The rear end of a 50 mm air cylinder needs closing, and the same piece stops the piston at the end of its closing stroke. From the cylinder's rear face, a recess 52 mm across goes 5.65 mm deep and the 50 mm bore follows; a 52 x 2 circlip sits with its inner face 4 mm deep. The piston's 37 mm boss must stop at 11 mm, and air enters through a 1.5 mm drilling centred at 11.5 mm. A 46.5 x 2 O-ring is to seal against the bore. Air at 0.6 MPa pushes outward with 1,178 N, up to 60 times a minute, on 1,000 cylinders a year.

Circlip and piston stop leave exactly 7 mm of thickness. That is ample for strength: as a plate held at its edge, it sees about 1.24 x 0.6 x 25² / 7² = 9.5 MPa. Aluminium 6061-T6, turned from bar and hard anodised, therefore serves.

A 51.8 mm flange, 1.5 mm thick, drops into the recess and keeps the cap from sliding down the bore. It has 0.15 mm of play under the circlip, and air pressure takes that up. Below it the cap is 49.9 mm across.

The O-ring groove starts 1.5 mm from the inner face and is 2.7 mm wide. Its floor lies 1.6 mm from the bore, which squeezes the 2 mm cord by a fifth. A 0.5 mm chamfer leads the cap in. The inner face is plain, since the piston's boss keeps the air gap.

CAD program (FreeCAD, mm):

```python
"""Cap. z = 0 is its inner face, 11 mm deep from the cylinder's rear face; +z points outward, to the circlip."""

import FreeCAD as App
import Part
from FreeCAD import Vector

SEAT_PLAY = 0.1  # spigots; anodising both pieces takes 0.05 of it
LEAD = 0.5  # lead-in chamfers
BORE = 50
RING_DEPTH = 1.6
RING_WIDTH = 2.7
CAP_D, CAP_T, CAP_FLANGE, CAP_RING_Z = 51.8, 7, 1.5, 1.5


def half_section(points):
    """A face in the XZ plane through (diameter, z) points."""
    corners = [Vector(d / 2, 0, z) for d, z in points]
    return Part.Face(Part.makePolygon(corners + corners[:1]))


def groove(mouth_d, floor_d, z, width):
    return half_section([(mouth_d, z), (floor_d, z), (floor_d, z + width), (mouth_d, z + width)])


CAP_OUTSIDE = [(BORE - SEAT_PLAY - 2 * LEAD, 0), (BORE - SEAT_PLAY, LEAD), (BORE - SEAT_PLAY, CAP_T - CAP_FLANGE), (CAP_D, CAP_T - CAP_FLANGE), (CAP_D, CAP_T)]

cap = half_section([(0, 0), *CAP_OUTSIDE, (0, CAP_T)]).revolve(Vector(0, 0, 0), Vector(0, 0, 1), 360)
ring = groove(BORE, BORE - 2 * RING_DEPTH, CAP_RING_Z, RING_WIDTH).revolve(Vector(0, 0, 0), Vector(0, 0, 1), 360)

result = cap.cut(ring)
Part.show(result)
```
